This lid closes the underside of an optical module's metal shell and completes its shielding. Take x from the module's front, y from its centre and z from its underside, in mm.

- Shell joint at z 1.9, x 9.6 to 66, width 18.35.
- Four M1.6 countersunk screws, heads Ø2.4, sunk 0.1 into the underside, at (13.3, ±6.9) and (64.2, ±7.2).
- Shell cavity: ceiling z 7.545; sides y ±7.05, stepping out near x 30 to ±8.5, ending at x 62.7. A conductive bead closes against the ceiling.
- Board: underside z 2.25, edges y ±7.45 from x 30.4; needs support in front. Hot spot on the underside at x 48.4. Its screw's head, Ø2.8, hangs to z 1.45 at x 63.6. At the rear the board leaves the shell through a slot, y ±5.7, open below.
- Laser package: underside z 1.745, x 17.8 to 25.8.
- Heat pads are 5 × 5 × 1, squeezed to 0.8.
- Receptacle necks Ø2.92 at y ±3.125, z 4.245, in saddles open below, x 12.6 to 16.3. Their Ø4 flanges lie at x 13.95 to 15.45. One conductive gasket round both necks, in a slot at x 13.3 to 14.9, presses on the lid.
- Label 35 × 15.2 × 0.1, centred at x 40.1.
- 50,000 a year.

A flat lid would leave the long seam as a leak for radio noise. This one has two 0.8 mm walls that rise inside the shell to z 6.945, leaving 0.6 mm for the bead. They follow the cavity's step and also stiffen the lid.

It is die-cast in zinc and nickel-plated. All features draw in one direction, so two die halves suffice, and the countersinks are cored from outside.

The floor is 0.95 mm thick, and 0.75 mm under the label's 0.2 mm recess. It stands 0.8 mm below the laser package, the squeezed height of a pad. A 6 mm pedestal brings the same gap to the board's underside at its hot spot.

Ledges at z 2.25 carry the board's edges from x 32.5 to 50. Short posts fill the saddles under the receptacle necks, and a raised bar at the rear closes the slot beneath the card to 0.2 mm.

The part in CadQuery (millimetres):

```python
"""Cover."""

from math import radians, tan
import cadquery as cq

WIDTH = 18.35
SIDE = WIDTH / 2
CARD_Z = 2.25
SEAM = 1.9
COVER_X0, COVER_X1 = 9.6, 66
PORT, PORT_Y = 4.69, 6.25 / 2
AXIS_Z = SEAM + PORT / 2
CATCH_X = 3.7  # where the fibre plugs latch in the shell; the saddles are placed from here
DRAFT, BLEND, PAD_GAP = 2, 0.4, 0.8
BOX_H = 5
CEILING, FLOOR = AXIS_Z + BOX_H / 2 + PAD_GAP, AXIS_Z - BOX_H / 2 - PAD_GAP
SADDLE_X0, SADDLE_X1, BAY_X1 = CATCH_X + 8.9, 16.3, 65.2
BOSS_R = 1.5
PEDESTAL = 6
SHELF_Y, SHELF_X0, SHELF_X1 = 6.8, 32.5, 50  # ledges under the board's front half
WALL = 0.8
WALL_DRAFT = 1
WALL_X0 = SADDLE_X1 + 0.4
WALL_X1 = 62.3
JOG_X = 30
OPTICS_Y = 6.55
BAY_Y = 8
WALL_Z = CEILING - 0.6
SEAL_X = SADDLE_X0 + 0.7
SEAL_T = 0.8
SQUEEZE = 0.15
FLANGE_X = SEAL_X + SEAL_T - SQUEEZE
FLANGE_L = 1.5
NECK_D = 2.92
SEAT_PLAY = 0.14
SCREW_D = 1.6
SCREW_HEAD = 2.4
SCREW_SINK = 0.1
FRONT_SCREW, REAR_SCREW = (13.3, 6.9), (64.2, 7.2)
SCREWS = [(x, s * y) for x, y in (FRONT_SCREW, REAR_SCREW) for s in (1, -1)]
LABEL_X = 40.1
LABEL_L = 35
LABEL_W = 15.2
LABEL_RECESS = 0.2
BOARD_X = 30.4
NECK_Y = 5.1
CARD_GAP = 0.2
COOLER_X = 48.4


def both_sides(half):
    """The corners of a plan that is symmetric about the x axis, from those of its +y half."""
    return [(x, -y, r) for x, y, r in half] + half[::-1]


def outline(corners):
    """A polygon of (u, v) or (u, v, corner radius)."""
    points = [c[:2] for c in corners]
    face = cq.Sketch().polygon(points + points[:1])
    for u, v, r in (c for c in corners if any(c[2:])):
        face = face.vertices(cq.selectors.NearestToPointSelector((u, v, 0))).fillet(r).reset()
    return face


def prism(corners, z0, z1, angle):
    """A plan outline grown from z0 to z1; it narrows on the way by its draft angle."""
    return cq.Workplane("XY", origin=(0, 0, z0)).placeSketch(outline(corners)).extrude(z1 - z0, taper=angle)


def block(x0, x1, y0, y1, z0, z1, r, angle):
    """A rectangular pad or pocket with corners of radius r."""
    plan = cq.Sketch().rect(x1 - x0, y1 - y0).vertices().fillet(r).reset()
    return (
        cq.Workplane("XY", origin=((x0 + x1) / 2, (y0 + y1) / 2, z0))
        .placeSketch(plan)
        .extrude(z1 - z0, taper=angle)
    )


def wall_line(out, x0=WALL_X0, x1=WALL_X1, r=0):
    """A line that runs beside the middle of the cover's +y wall, so far out from it, as (x, y, corner radius)."""
    x = JOG_X - out * tan(radians(45 / 2))
    return [(x0, OPTICS_Y + out, r), (x, OPTICS_Y + out, r), (x + BAY_Y - OPTICS_Y, BAY_Y + out, r), (x1, BAY_Y + out, r)]


def make_cover():
    cover = block(COVER_X0 + 0.05, COVER_X1, -SIDE, SIDE, SEAM, 0, 0.3, 1)
    cover = cover.faces("<Z").edges().chamfer(0.15)

    narrow, wide = OPTICS_Y - WALL / 2 - 0.05, SHELF_Y - 0.1
    half = [
        (SADDLE_X1, narrow, 0.8),
        (BOARD_X, narrow, 0.8),
        (BOARD_X + 1, wide, 0.8),
        (WALL_X1, wide, 0.8),
        (WALL_X1, NECK_Y, 0.5),
        (BAY_X1, NECK_Y, 0.8),
    ]
    bay = prism(both_sides(half), SEAM, FLOOR, DRAFT).faces("<Z").edges().fillet(BLEND)
    cover = cover.cut(bay)

    y = REAR_SCREW[1] - BOSS_R - 0.1
    # closes the slot under the card
    cover = cover.union(block(BAY_X1 + 0.05, COVER_X1 - 0.1, -y, y, SEAM, CARD_Z - CARD_GAP, 0.2, DRAFT))
    # takes the board's heat
    cover = cover.union(
        block(
            COOLER_X - PEDESTAL / 2, COOLER_X + PEDESTAL / 2, -PEDESTAL / 2, PEDESTAL / 2,
            FLOOR, CARD_Z - PAD_GAP, 0.5, DRAFT,
        )
    )

    # Wall; ledge under the board; posts under the receptacle
    wall = prism(wall_line(-WALL / 2, r=0.3) + wall_line(WALL / 2, r=0.3)[::-1], SEAM, WALL_Z, WALL_DRAFT)
    cover = cover.union(wall).union(wall.mirror("XZ"))
    for s in (1, -1):
        cover = cover.union(
            block(SHELF_X0, SHELF_X1, *sorted((s * SHELF_Y, s * BAY_Y)), SEAM, CARD_Z, 0.2, DRAFT)
        )
        for x0, x1 in ((SADDLE_X0, SEAL_X - 0.05), (FLANGE_X + FLANGE_L + 0.1, SADDLE_X1 - 0.1)):
            cover = cover.union(
                block(
                    x0, x1, s * PORT_Y - NECK_D / 2 + 0.05, s * PORT_Y + NECK_D / 2 - 0.05,
                    SEAM, AXIS_Z - (NECK_D + SEAT_PLAY) / 2, 0.2, DRAFT,
                )
            )

    cover = cover.cut(
        block(
            LABEL_X - LABEL_L / 2 - 0.5, LABEL_X + LABEL_L / 2 + 0.5, -LABEL_W / 2 - 0.4, LABEL_W / 2 + 0.4,
            0, LABEL_RECESS, 1, 10,
        )
    )

    # Screw holes, sunk from below
    heads = cq.Workplane("XY").pushPoints(SCREWS).circle(SCREW_HEAD / 2 + 0.1).extrude(SCREW_SINK + 0.1)
    below = cq.Workplane(cq.Plane((0, 0, SCREW_SINK + 0.1), (1, 0, 0), (0, 0, -1)))
    return (
        cover.cut(heads)
        .copyWorkplane(below)
        .pushPoints(SCREWS)
        .cskHole(SCREW_D + 0.2, SCREW_HEAD, 90)
    )


result = make_cover()
```
